- Left half of the lower body skin of a six-rotor aircraft; it keeps weather off the frame and electronics. 80 a year, used outdoors.
- Datum: x forward and y left from the aircraft's centre, z up from the ground.
- Meets its opposite half at y = 0 and a payload mount at x = 150.
- Encloses frame plates reaching y = 119, between z = 189 and 221.
- A 1.8 mm hatch closes the top, flush outside, from z = 262; behind x = −155 its edge climbs at 50°. Its 6 mm wide seal needs 2.1 mm of height.
- Three 25 mm arm fairings pass out at z = 205: one along y at x = 0, two through (±157, 142) at 25° to the x axis.
- Gear bosses of 14 and 12 mm pass the floor at x = ±44, y = 66 and 86.
- A 3 mm latch pin travels from x = 83 to 91 at z = 245.
- Also passing through, on the centre line: a 20 mm mast spigot, its axis through x = −335, z = 375 and leaning 15° aft; a 14 mm antenna boss at x = −239.5, z = 339, leaning 14° aft; and, through 12 mm holes in the floor, a cable at x = 0 and an antenna jack at x = −60.
- Two 6 mm spacers pass the nose face at y = 18, z = 197 and 213. Two 2.2 mm latch screws pass the flank at x = 50, z = 251.3 and x = 71, z = 238.7.
- Flight loads go through the frame; a hatch catch pulls about 15 N.

This is a large, lightly loaded skin. At 80 a year an injection mould can't pay, so I vacuum-form it in ABS in a hollow tool, then trim, drill and paint it.

The half leaves the tool sideways, so the nose face and the belly have 1.5° of draft. The wall is drawn at 1.7 mm.

At the hatch the rim steps in by 3.9 mm: 1.8 for the hatch and 2.1 for the squeezed seal. It then runs on 9 mm past the seam as a lip, wide enough to back the 6 mm strip. The face of this 3.9 mm step lies along the way out of the tool and has no draft, so round the nose and over the back it would grip and scuff in a one-piece tool. The part of the tool that forms the step and the lip is therefore a loose piece, which comes out with the half and then lifts off upward, as the hatch does. Its joint with the rest of the tool runs along the step's outer edge, where any mark is sanded off before painting.

The holes for fairings and gear bosses are 1 mm larger than these: 26, 15 and 13 mm. The edges of the holes then take no load from them. The latch pin gets a slot 3.5 mm wide and 11.5 long, which leaves room at both ends of its 8 mm travel.

CAD program (CadQuery, mm):

```python
"""Left shell."""

import math
import cadquery as cq

ARM_Z = 205
CORNER_MOTOR = (541, 321)
CORNER_ANGLE = 25
SIDE_MOTOR_Y = 620
CORNER_REACH, SIDE_REACH = 424, 437  # motor axis to the end of the fairing
TAIL_TIP, NOSE_TIP, NOSE_X = (-330, 266), (155, 206), 150
STATIONS = (-310, -270, -200, -100, 0, 80, 130)
BACK_LINE = (304, 328, 346, 356, 357, 337, 300)
KEEL_LINE = (229, 207, 178, 156, 153, 155, 169)
HALF_WIDTH = (54, 89, 119, 137, 140, 137, 111)
BACK_FULLNESS, BELLY_FULLNESS, WAIST, FULL_FROM_X = 2.1, 3.9, 0.44, -60
WALL = 1.7
HATCH_WALL = 1.8
DRAFT = 1.5
JOINT = 0.18
NOSE_GAP = 0.3
GASKET_GAP = 2.1
LIP = 9
LIP_STEP = HATCH_WALL + GASKET_GAP
SEAM_X = -155
SEAM_Z = 262
SEAM_ANGLE = 50
SEAM_R = 60
PLINTH_Z = 149
PLINTH_BOSS_D = 14
BELLY_HOLE = 12
PILLAR_Y = 86
PILLAR_D = 12
SHELL_PLAY = 1
BOLT_Z = 245
BOLT_TIP_X = 37
BOLT_TRAVEL = 8
BOLT_PIN_AT = 46
BOLT_PIN = (3, 20)
LATCH_SCREWS = ((50, 6.3), (71, -6.3))
MAST_TOP, MAST_LEAN = (-335, 375), 15
SPIGOT_D = 20
HELIX_FOOT = (-239.5, 339)
HELIX_LEAN = 14
HELIX_BOSS_D = 14
HELIX_PAD = 7
WHIP_X = -60
POST_XY = (44, 66)
NOSE_SCREWS = (18, 8)
NOSE_SPACER = (6, 4)
FAIRING_D, FAIRING_L = 25, 90
CLEAR = {2: 2.4, 2.2: 2.6, 2.5: 2.9, 2.9: 3.3, 3: 3.4, 4: 4.5}
X, Z = cq.Vector(1, 0, 0), cq.Vector(0, 0, 1)
SIDES = (1, -1)


def sin(degrees):
    return math.sin(math.radians(degrees))


def cos(degrees):
    return math.cos(math.radians(degrees))


def seat(origin, out=Z, depth=0):
    """A place on a face, or depth below it, with z pointing out of the material."""
    return cq.Plane(cq.Vector(*origin) - out * depth, normal=out)


def seats(points, z, out=Z):
    return [seat((x, y, z), out) for x, y in points]


def guide(heights, ends, way, wall):
    """The back, keel or plan line from tail to nose, moved inward by wall."""
    points = [(TAIL_TIP[0], ends[0]), *zip(STATIONS, heights), (NOSE_TIP[0], ends[1])]
    line = cq.Edge.makeSpline(
        [cq.Vector(*p) for p in points],
        tangents=[cq.Vector(0, way), cq.Vector(0, -way)],
        scale=False,
    )
    spots = [(line.positionAt(k / 400), line.tangentAt(k / 400)) for k in range(401)]
    return [(p.x + way * wall * t.y, p.y - way * wall * t.x) for p, t in spots]


def guides(wall=0):
    """The plan, keel and back lines."""
    tips = (TAIL_TIP[1], NOSE_TIP[1])
    return (
        guide(HALF_WIDTH, (0, 0), 1, wall),
        guide(KEEL_LINE, tips, -1, wall),
        guide(BACK_LINE, tips, 1, wall),
    )


OUTER_GUIDES = guides()


def along_line(line, x):
    """The height of a guide line at x."""
    k = max(next((i for i, p in enumerate(line) if p[0] >= x), len(line) - 1), 1)
    (x0, a), (x1, b) = line[k - 1], line[k]
    return a + (b - a) * (x - x0) / (x1 - x0)


def row(x, lines):
    """Half width, keel, waist and back heights and the belly's fullness at x."""
    half, keel, back = [along_line(line, x) for line in lines]
    k = min((x - TAIL_TIP[0]) / (FULL_FROM_X - TAIL_TIP[0]), 1)
    k = k * k * (3 - 2 * k)
    waist = keel + (back - keel) * (0.5 + (WAIST - 0.5) * k)
    return half, keel, waist, back, BACK_FULLNESS + (BELLY_FULLNESS - BACK_FULLNESS) * k


def section(x, lines):
    half, keel, waist, back, belly = row(x, lines)
    points = []
    for angle in range(-90, 270, 10):
        high, n, lean = (back - waist, BACK_FULLNESS, 0) if sin(angle) > 0 else (waist - keel, belly, sin(DRAFT))
        r = (abs(cos(angle)) ** n + abs(sin(angle)) ** n) ** (-1 / n)
        y = half * r * cos(angle)
        points.append(cq.Vector(x, y, waist + (high - abs(y) * lean) * r * sin(angle)))
    spline = cq.Edge.makeSpline(points, periodic=True, parameters=list(range(len(points) + 1)))
    return cq.Wire.assembleEdges([spline])


def skin(wall=0):
    """The body's outer form, or the form that lies wall inside it."""
    lines = guides(wall)
    tail, nose = TAIL_TIP[0] + wall, NOSE_TIP[0] - wall
    first, last = 3, math.degrees(math.acos(1 - 2 * (NOSE_X - wall - tail) / (nose - tail)))
    sections = [
        section(tail + (nose - tail) * (1 - cos(first + (last - first) * k / 27)) / 2, lines)
        for k in range(28)
    ]
    return cq.Workplane(obj=cq.Solid.makeLoft(sections))


def flank(x, z):
    """How far the skin stands from the middle plane."""
    half, keel, waist, back, belly = row(x, OUTER_GUIDES)
    share, n = ((z - waist) / (back - waist), BACK_FULLNESS) if z > waist else ((waist - z) / (waist - keel - half * sin(DRAFT)), belly)
    return half * max(1 - share**n, 0) ** (1 / n)


def above_seam(offset):
    """All that lies on the hatch's side of the seam, moved toward the hatch by offset."""
    x, z, far = SEAM_X + offset * math.tan(math.radians(SEAM_ANGLE / 2)), SEAM_Z + offset, 400
    top = z + far * sin(SEAM_ANGLE)
    return (
        cq.Workplane("XZ", origin=(0, far, 0))
        .polyline([(x, z), (far, z), (far, top), (x - far * cos(SEAM_ANGLE), top)])
        .close()
        .extrude(2 * far)
        .edges(cq.selectors.NearestToPointSelector((x, 0, z)))
        .fillet(SEAM_R - offset)
    )


def on_skin(at, depth=0):
    """A place on the left flank, or depth below it, square to the skin."""
    x, z = at
    out = cq.Vector(flank(x - 1, z) - flank(x + 1, z), 2, flank(x, z - 1) - flank(x, z + 1)).normalized()
    return seat((x, flank(x, z), z), out, depth)


def root(x, y, heading, reach):
    """The inner end of an arm's fairing, with z along the arm."""
    along = cq.Vector(cos(heading), sin(heading), 0)
    return seat((x, y, ARM_Z), along, reach)


ARM_ROWS = [
    (*CORNER_MOTOR, CORNER_ANGLE, CORNER_REACH),
    (0, SIDE_MOTOR_Y, 90, SIDE_REACH),
    (-CORNER_MOTOR[0], CORNER_MOTOR[1], 180 - CORNER_ANGLE, CORNER_REACH),
]
ROOTS = [root(*r) for r in ARM_ROWS]
MAST = seat((MAST_TOP[0], 0, MAST_TOP[1]), cq.Vector(-sin(MAST_LEAN), 0, cos(MAST_LEAN)), 55)
HELIX = seat((HELIX_FOOT[0], 0, HELIX_FOOT[1]), cq.Vector(-sin(HELIX_LEAN), 0, cos(HELIX_LEAN)))
LATCH_SEATS = [on_skin((x, BOLT_Z + dz), -WALL) for x, dz in LATCH_SCREWS]


def left_half(wall=0, start=JOINT / 2):
    """The body, or the room wall inside it, from y = start outward; the nose is flattened with draft."""
    nose, lean = NOSE_X - NOSE_GAP - wall, math.tan(math.radians(DRAFT))
    side = (
        cq.Workplane("XY")
        .polyline([(-400, start), (nose - start * lean, start), (nose - 200 * lean, 200), (-400, 200)])
        .close()
        .extrude(500)
    )
    return skin(wall).intersect(side)


BELLY_HOLES = [(0, 0), (WHIP_X, 0)]
# diameter, depth and places
SHELL_HOLES = [
    (FAIRING_D + SHELL_PLAY, FAIRING_L, ROOTS),
    (SPIGOT_D + 1, 40, [MAST]),
    (HELIX_BOSS_D + SHELL_PLAY, HELIX_PAD, [HELIX]),
    (BELLY_HOLE, 10, seats(BELLY_HOLES, PLINTH_Z, -Z)),
    *[
        (d + SHELL_PLAY, 20, seats([(side * POST_XY[0], y) for side in SIDES], PLINTH_Z, -Z))
        for d, y in ((PLINTH_BOSS_D, POST_XY[1]), (PILLAR_D, PILLAR_Y))
    ],
    (NOSE_SPACER[0] + SHELL_PLAY, 5, [seat((NOSE_X, NOSE_SCREWS[0], ARM_Z + side * NOSE_SCREWS[1]), X) for side in SIDES]),
    (CLEAR[2.2], 3 * WALL, LATCH_SEATS),
]
LATCH_SLOT_X, LATCH_SLOT = BOLT_TIP_X + BOLT_PIN_AT + BOLT_TRAVEL / 2, BOLT_PIN[0] + 0.5


def make_room():
    """The space inside the shell, rounded where it narrows under the lip."""
    lower = left_half(WALL, -JOINT).cut(above_seam(-WALL))
    upper = left_half(LIP_STEP + WALL, -JOINT)

    def where_they_meet(edge):
        middle = cq.Vertex.makeVertex(*edge.positionAt(0.5).toTuple())
        return edge.Center().y > WALL and all(middle.distance(part.val()) < 0.01 for part in (lower, upper))

    return lower.union(upper).edges().filter(where_they_meet).fillet(WALL)


def make_left_shell():
    shell = left_half().cut(above_seam(0))
    # the rim steps in and runs on under the hatch, as a lip for the seal
    # the step has no draft, so a loose piece of the tool forms it and the lip
    shell = shell.union(left_half(LIP_STEP).cut(above_seam(LIP)))
    shell = shell.cut(make_room())
    for d, depth, places in SHELL_HOLES:
        for place in places:
            shell = shell.cut(cq.Workplane(place).circle(d / 2).extrude(-depth))
    slot = (
        cq.Workplane("XZ")
        .center(LATCH_SLOT_X, BOLT_Z)
        .slot2D(BOLT_TRAVEL + LATCH_SLOT, LATCH_SLOT)
        .extrude(-150)
    )
    return shell.cut(slot)


result = make_left_shell()
```
